Design the front cover of a small humanoid's trunk. It gives the robot its chest, guards the frame in forward falls of a 1.2 kg robot, and carries a loudspeaker 28 mm across and 5 mm deep that must be heard through it. With x forward from the trunk's centre and z up from the hip axes, it seats on M2 threads at y = ±36, z = 82.5 (face at x = 20.3) and y = ±30.5, z = 15.5 (face at x = 22.8, on standoffs 4.8 mm across). The speaker is centred at z = 29, with its rim at x = 28. Arm brackets turn beyond y = ±44 above z = 48, the head turns above z = 93.7, and the hip brackets sweep a 10 mm radius round y = ±29, z = 0 and, further out, up to z = 10. Indoors; 1,000 a year.

The cover is a curved, visible shell with seats on two levels, so it is moulded in ABS with 1.5 mm walls. Its sides lean in, from 45.5 mm half width at the bottom to about 40 at the top, which keeps them inside the arm brackets. The wings end at z = 11.5, above the lifted leg. Only the narrow middle shield runs lower, between the hips. The top dips toward the neck and stays at or below z = 93.

Screw heads sink into wells over 1.8 mm floors. The upper bosses run into the side walls, since a narrow slit beside them would need a thin blade of steel in the mould. They stand on pads 0.2 mm proud of the rim, so the pads seat and not the rim. At the lower seats the standoffs reach down to z = 13.1, but the bottom wall's inner face rises to z = 13.3 there, so a plain wall and its rounded corner would foul them by about 0.2 mm. Each standoff therefore has a round relief 5.4 mm across, from the rim to a flat floor at x = 22.8, which leaves 1.1 mm of wall.

Two stepped arcs, above and below, centre the speaker, which is glued in. They reach back to x = 25.5, so their step stands 2.5 mm deep round the rim. The room behind the wings is kept clear of them, since it would cut them off at x = 27.8 and leave only 0.2 to 0.4 mm of the step. Six slots 1.9 mm high let the sound out, and their mouths flare by 30°. Inside corners are rounded, except the speaker's seat, which must stay sharp to fit the rim, and the floors of the reliefs, which stay flat under the whole standoff.

The model, in build123d:

```python
"""Chest cover."""

import math
from collections import defaultdict
from functools import cache
from build123d import *

SERVO_H = 35.6
SERVO_TOP = SERVO_H / 2
BLACK = 1.2
CLEAR = 2.2
RIVET_BUSHES = {"Rivet nut": 1.4, "Standoff": 3.8}  # their heights above the sheet
PLATE_OUT = SERVO_TOP + BLACK
STANDOFF_OUT = PLATE_OUT + RIVET_BUSHES["Standoff"]
SLIP = 0.1  # play on each side between a bent channel and what goes into it
WALL, RIM_X, BOSS_FLOOR, BOSS_BORE = 1.5, 20.5, 1.8, 4.4
BLEND, INNER_BLEND = 1, 0.5
COVE, ROOT = WALL / 2, 0.4  # hollow corners: between walls, and at the foot of small ribs and bosses and in the screw wells
BOSS_D, BOSS_PAD_D = 6.5, 6  # the upper bosses, and the low pads that they stand on
RELIEF_D = 5.4  # round room for each lower standoff, which is 4.8 across
DECK_OUT = PLATE_OUT + SLIP + BLACK
COVER_SEATS = (DECK_OUT, STANDOFF_OUT)  # x of the faces that the upper and the lower bosses stand on
CHEST_TOP, CHEST_NECK, CHEST_LOW, CHEST_W, CHEST_LOW_W, CHEST_SLOPE = 93, 90.7, 11.5, 40.5, 45.5, 20
WING_X, WING_R, PANEL_X, PANEL_R, SHIELD_X = 29.3, 205, 31.5, 350, 25
SHIELD = [(39, 100), (38.5, 75), (37, 52), (31.5, 28), (23.2, 11), (12.5, -3.5), (0, -8.5)]
PANEL = [(33, 100), (33, 75), (32, 52), (28, 34), (21, 22), (11, 15), (0, 13)]
CHEST_SCREWS = [(36, 82.5), (30.5, 15.5)]
VENTS, VENT_IN, VENT_W = [(30, 15.5), (26, 14.5), (22, 11.5)], 3, 1.9  # height and outer end of each slot
VENT_FLARE, VENT_MOUTH = 30, 0.9  # the slots open outward at this angle, from this deep
SPEAKER_D, SPEAKER_Z, SPEAKER_X = 28, 29, 28
X, Y, Z = Vector(1, 0, 0), Vector(0, 1, 0), Vector(0, 0, 1)


def sin(angle):
    return math.sin(math.radians(angle))


def cos(angle):
    return math.cos(math.radians(angle))


def tan(angle):
    return math.tan(math.radians(angle))


def turned(point, angle, about=(0, 0)):
    """A point given from `about`, turned round it; a corner radius is kept."""
    u, v = point[:2]
    return (about[0] + u * cos(angle) - v * sin(angle), about[1] + u * sin(angle) + v * cos(angle), *point[2:])


def both_sides(half):
    """An outline from its half at +u."""
    return [*half, *[(-u, *rest) for u, *rest in reversed(half) if u]]


def either_side(points):
    return [(k * y, z) for y, z in points for k in (1, -1)]


def inset(points, by):
    """A polygon with every side moved inward."""
    ring = [Vector(*p[:2]) for p in points]
    hand = math.copysign(1, sum(a.cross(b).Z for a, b in zip(ring, ring[1:] + ring[:1])))
    normals = [Z.cross(b - a).normalized() * hand for a, b in zip(ring, ring[1:] + ring[:1])]
    moved = [p + (m + n) * (by / (1 + m.dot(n))) for p, m, n in zip(ring, normals[-1:] + normals, normals)]
    return [(q.X, q.Y, *p[2:]) for p, q in zip(points, moved)]


def outline(points, plane=Plane.XY, holes=()):
    """A sketch through corners (u, v) or (u, v, radius), less holes (diameter, places)."""
    with BuildSketch(plane) as sketch:
        Polygon(*[p[:2] for p in points], align=None)
        for u, v, *radius in points:
            if radius:
                fillet(sketch.vertices().sort_by_distance((u, v, 0))[0], radius[0])
        for d, places in holes:
            with Locations(*places):
                Circle(d / 2, mode=Mode.SUBTRACT)
    return sketch.sketch


def drafted(points, x0, x1, angle=1.0):
    """A prism along X on a (y, z) outline at x0, which narrows toward x1."""
    with BuildPart() as prism:
        loft([outline(points, Plane.YZ.offset(x0)), outline(inset(points, abs(x1 - x0) * tan(angle)), Plane.YZ.offset(x1))], ruled=True)
    return prism.part


def peg(y, z, x0, x1, d0, d1):
    """A cone along X."""
    return Solid.make_cone(d0 / 2, d1 / 2, abs(x1 - x0), Plane((x0, y, z), z_dir=X * (x1 - x0)))


def well(y, z, x0, x1, d0, d1):
    """The room for a screw's head: a cone along X whose floor, at x0, has a round corner."""
    cone = peg(y, z, x0, x1, d0, d1)
    return cone.fillet(ROOT, cone.edges().filter_by(GeomType.CIRCLE).sort_by(SortBy.RADIUS)[:1])


def sharp_edges(builder, hollow=False):
    """The sharp ridges of a solid, or its sharp hollows. The ridges of the room in a shell are the shell's inside corners."""
    sides = defaultdict(list)
    for face in builder.faces():
        for edge in face.edges():
            sides[edge].append((face.normal_at(edge @ 0.5), edge % 0.5))
    turn = lambda first, second: first[0].cross(second[0]).dot(first[1]) * (-1 if hollow else 1)
    return ShapeList(edge for edge, pair in sides.items() if len(pair) == 2 and turn(*pair) > sin(15))


def shield_section(half, x, by):
    """The chest's shield outline at x, drawn in by `by`."""
    points = inset(both_sides(half), by)
    points[0], points[-1] = (half[0][0] - by, half[0][1]), (by - half[0][0], half[0][1])
    with BuildSketch(Plane.YZ.offset(x)) as section:
        with BuildLine():
            Spline(*points)
            Line(points[-1], points[0])
        make_face()
    return section.sketch


def barrel(crown, radius):
    """An upright cylinder whose front touches x = crown."""
    return Solid.make_cylinder(radius, 200, Plane((crown - radius, 0, -50), x_dir=-X, z_dir=Z))


def shield_block(wall):
    """The raised middle of the chest, drawn in by a wall."""
    with BuildPart() as shield:
        loft([shield_section(SHIELD, RIM_X - bool(wall), wall - 0.2), shield_section(SHIELD, SHIELD_X - 0.6 * wall, wall), shield_section(PANEL, PANEL_X + 0.2 - wall, 0.3 * wall)], ruled=True)
        add(barrel(PANEL_X - wall, PANEL_R), mode=Mode.INTERSECT)
    return shield.part


def wing_block(wall):
    """Both wings of the chest, drawn in by a wall."""
    with BuildPart() as wings:
        add(drafted(inset(both_sides([(CHEST_LOW_W, CHEST_LOW, 3 - wall), (CHEST_W - 0.3, CHEST_TOP + 5)]), wall), RIM_X - bool(wall), PANEL_X, 5))
        add(barrel(WING_X - wall, WING_R), mode=Mode.INTERSECT)
    return wings.part


def neck_dip(wall):
    """All that lies above the chest's top, which dips for the neck and falls toward the front."""
    lift = 2 * tan(CHEST_SLOPE) - wall / cos(CHEST_SLOPE)
    edge = CHEST_NECK + (CHEST_TOP - CHEST_NECK) * (50 / CHEST_W) ** 2 + lift
    with BuildPart() as dip:
        with BuildSketch(Plane.YZ.offset(RIM_X - 2)):
            with BuildLine():
                ThreePointArc((-50, edge), (0, CHEST_NECK + lift), (50, edge))
                Polyline((50, edge), (50, 120), (-50, 120), (-50, edge))
            make_face()
        extrude(amount=20, dir=(cos(CHEST_SLOPE), 0, -sin(CHEST_SLOPE)))
    return dip.part


@cache
def chest_body(wall=0.0):
    """The chest's outside, or the same drawn in by a wall: two wings, a raised shield, and a top that dips for the neck."""
    with BuildPart() as chest:
        add(wing_block(wall))
        fillet(chest.faces().sort_by(Axis.X)[-1].edges(), INNER_BLEND if wall else BLEND)
        add(shield_block(wall))
        add(neck_dip(wall), mode=Mode.SUBTRACT)
        if not wall:
            fillet(sharp_edges(chest, hollow=True).sort_by(SortBy.LENGTH)[-2:], COVE)  # the foot of the shield, along each wing
    return chest.part


def cover_bosses(screws, k, wall):
    """Sunk screw bosses that open forward (k = 1); wall 0 gives their wells."""
    return [(peg if wall else well)(side * y, z, k * (seat + BOSS_FLOOR * (1 - wall / WALL)), k * (seat + 25), BOSS_BORE + 1.7 * wall, BOSS_BORE + 1.7 * wall + 1.4)
            for (y, z), seat in zip(screws, COVER_SEATS) for side in (1, -1)]


def tied_bosses(screw, x0, x1, d, angle, lean=0):
    """A pair of bosses, d across at x0 and drafted by angle. Their flanks close in by lean and run into the side walls, which leaves no slit there"""
    y, z = screw
    touch, end = turned((0, d / 2), -lean), turned((0.75 * d, d / 2), -lean)
    with BuildPart() as boss:
        with BuildSketch(Plane((x0, y, z), x_dir=Y, z_dir=X * (x1 - x0))):
            with BuildLine():
                ThreePointArc(touch, (-d / 2, 0), (touch[0], -touch[1]))
                Polyline(touch, end, (end[0], -end[1]), (touch[0], -touch[1]))
            make_face()
        extrude(amount=abs(x1 - x0))
        draft(boss.faces().sort_by(Axis.X)[1:-1], Plane((x0, y, z), z_dir=X * (x0 - x1)), angle)
    return [boss.part, boss.part.mirror(Plane.XZ)]


def boss_pads(screw, k):
    """The low pads that the upper bosses stand on"""
    return [peg(y, z, k * DECK_OUT, k * (RIM_X + 0.5), BOSS_PAD_D, BOSS_PAD_D + 0.1) for y, z in either_side([screw])]


def standoff_reliefs(screw):
    """The room for the lower standoffs, sunk into the bottom wall. It ends a hair past the bosses' faces, for a clean cut"""
    return [peg(y, z, STANDOFF_OUT + 0.01, RIM_X - 1, RELIEF_D, RELIEF_D + 0.1) for y, z in either_side([screw])]


def screw_holes(screws, k):
    return [Solid.make_cylinder(CLEAR / 2, 11, Plane((k * SERVO_TOP, y, z), z_dir=X * k)) for y, z in either_side(screws)]


def vent_mouths():
    """The flared mouths of the speaker's slots, each sunk into the bowed panel."""
    with BuildPart() as mouths:
        for z, end in VENTS:
            y = (VENT_IN + end) / 2
            for k in (1, -1):
                with BuildSketch(Plane((PANEL_X - y ** 2 / (2 * PANEL_R) - VENT_MOUTH, k * y, z), x_dir=Y, z_dir=X)):
                    SlotOverall(end - VENT_IN - 0.2, VENT_W - 0.2)
                extrude(amount=1.5 * VENT_MOUTH, taper=-VENT_FLARE)
    return mouths.solids()


def speaker_seat():
    """The speaker sits in two stepped arcs"""
    seat = SPEAKER_D / 2
    with BuildPart() as arcs:
        with BuildSketch(Plane.XY.offset(SPEAKER_Z)):
            Polygon((SPEAKER_X - 2.5, seat + 0.2), (SPEAKER_X, seat + 0.1), (SPEAKER_X, seat - 0.6), (PANEL_X, seat - 0.7), (PANEL_X, seat + 1.2), (SPEAKER_X - 2.5, seat + 1.1), align=None)
        revolve(axis=Axis((0, 0, SPEAKER_Z), X))
        add(drafted(both_sides([(8.5, 0), (8.5, CHEST_NECK)]), PANEL_X + 1, RIM_X), mode=Mode.INTERSECT)
    return arcs.solids()


def chest_room():
    """The room inside the chest, round its bosses and the speaker's seat, with its corners rounded"""
    with BuildPart() as room:
        for block, ribs, foot in ((wing_block, cover_bosses(CHEST_SCREWS, 1, WALL)[2:], RIM_X), (shield_block, speaker_seat(), SPEAKER_X + 1)):
            with BuildPart() as bay:
                add(block(WALL))
                add([neck_dip(WALL), *tied_bosses(CHEST_SCREWS[0], PLATE_OUT, PANEL_X, BOSS_D, 1.5)], mode=Mode.SUBTRACT)
                fillet(sharp_edges(bay).filter_by_position(Axis.X, RIM_X, PANEL_X), COVE)
                add(ribs, mode=Mode.SUBTRACT)
                fillet(sharp_edges(bay).filter_by_position(Axis.X, foot, PANEL_X), ROOT)
                if block is wing_block:  # round the speaker's seat the shield's room is enough, and it leaves the arcs whole
                    add(drafted(both_sides([(10, SPEAKER_Z - 17), (10, SPEAKER_Z + 17)]), SPEAKER_X - 3, PANEL_X, 0), mode=Mode.SUBTRACT)
    return room.part


@cache
def make_chest_cover():
    with BuildPart() as cover:
        add(chest_body())
        add(chest_room(), mode=Mode.SUBTRACT)
        add(boss_pads(CHEST_SCREWS[0], 1))
        add(standoff_reliefs(CHEST_SCREWS[1]), mode=Mode.SUBTRACT)
        add(cover_bosses(CHEST_SCREWS, 1, 0) + screw_holes(CHEST_SCREWS, 1), mode=Mode.SUBTRACT)
        with BuildSketch(Plane.YZ.offset(SPEAKER_X)):
            for z, end in VENTS:
                with Locations(*either_side([((VENT_IN + end) / 2, z)])):
                    SlotOverall(end - VENT_IN, VENT_W)
        extrude(amount=5, mode=Mode.SUBTRACT)
        add(vent_mouths(), mode=Mode.SUBTRACT)
    return cover.part


result = make_chest_cover()
```
